We need the shaft that guides a drone's rotor and passes its lift to the bearings. Take the upper bearing's top face as zero, up as positive.

Two 6901 bearings (12 x 24 x 6) lie at 0 to -6 and -28 to -34, with a loose spacer between their inner rings. A washer and an M5 screw from below must clamp both rings and the spacer against the shaft. Above, an aluminium propeller seat with a 10 mm bore, chamfered 0.6 mm at its foot, is pressed on from 3 to 23. The propeller's hub, with a 10.2 mm bore, lies round the shaft from there to 27.5. A cap over the propeller rests at 27.5 and is pulled down by a central M5 screw.

Lift peaks at 120 N, at 3,900 rpm. Drive torque bypasses the shaft. Rain and spray get in. Quantity: 1,200 a year.

303 stainless resists the spray and cuts freely, so the shaft is turned from bar, and its two seats are then ground.

A collar 15.5 mm across and 3 mm high stands on the upper inner ring. It carries the propeller seat on top and is the stop against which the bearing stack is clamped. The shaft ends at -33.7, 0.3 mm inside the lower bearing, so the washer presses on the ring and not on the shaft's end.

The bearing seat is 12.006 mm, a light press. The upper seat is 10.03 mm for a firm press in the aluminium bore. It runs up to 27.5, where the cap rests on its end.

A grinding wheel can't produce a sharp corner where the seats meet the collar, and the bearing's ring clears a radius of only 0.3 mm. So the bearing seat has a relief groove beside the collar, 1 mm wide and 0.2 mm deep, with a 0.2 mm radius in its corner that stays below the seat. The upper seat has a 0.4 mm radius at the collar, which the 0.6 mm chamfer in the propeller seat's bore clears.

Each end has an M5 thread, 13 mm deep. The lift puts only 120 / 14.2 = 8.5 MPa on an M5 screw.

The model, in CadQuery:

```python
"""Motor shaft; the upper bearing's top face, the brief's zero, is at z = 66 here. Both seats are ground, that of the bearings to k5; stock is what turning leaves on them."""

import cadquery as cq

TAPPED = 13  # depth of the blind threads
BASE_TOP = 66
SHAFT_D = 12
SHAFT_Z, SHAFT_SHORT = 32, 0.3  # the shaft ends inside the lower bearing, so that its screw clamps both inner rings and the spacer
SHAFT_COLLAR, SHAFT_COLLAR_H, SHAFT_PILOT, PRESS, BEARING_FIT = 15.5, 3, 10, 0.03, 0.006
SEAT_TOP = 89
HUB_FLOOR = 4.5
RELIEF, PILOT_R = (1, 0.2), 0.4  # at the collar, where a wheel can't grind a sharp corner: the bearing seat's groove, width and depth, and the upper seat's radius


def turned(profile):
    """The half section of a round piece, from (radius, z) corners."""
    return cq.Workplane("XZ").polyline(profile).close()


stock = 0

r, pilot, top, collar = (SHAFT_D + BEARING_FIT) / 2 + stock, (SHAFT_PILOT + PRESS) / 2 + stock, SEAT_TOP + HUB_FLOOR, BASE_TOP + SHAFT_COLLAR_H
end = SHAFT_Z + SHAFT_SHORT
groove = r - stock - RELIEF[1]  # turned to its final size
shaft = turned([
    (2.5, end), (r - 0.5, end), (r, end + 0.5), (r, BASE_TOP - RELIEF[0]),
    (groove, BASE_TOP - RELIEF[0] + RELIEF[1]), (groove, BASE_TOP),
    (SHAFT_COLLAR / 2, BASE_TOP), (SHAFT_COLLAR / 2, collar),
    (pilot, collar), (pilot, top - 0.5), (pilot - 0.5, top), (2.5, top),
    (2.5, top - TAPPED), (0, top - TAPPED), (0, end + TAPPED), (2.5, end + TAPPED),
]).revolve(360, (0, 0, 0), (0, 1, 0))  # M5 in each end
for reach, z, radius in ((groove, BASE_TOP, RELIEF[1]), (pilot, collar, PILOT_R)):
    shaft = (
        shaft.edges("%CIRCLE")
        .filter(lambda e: abs(e.radius() - reach) < 1e-3 and abs(e.Center().z - z) < 1e-3)
        .fillet(radius)
    )

result = shaft
```
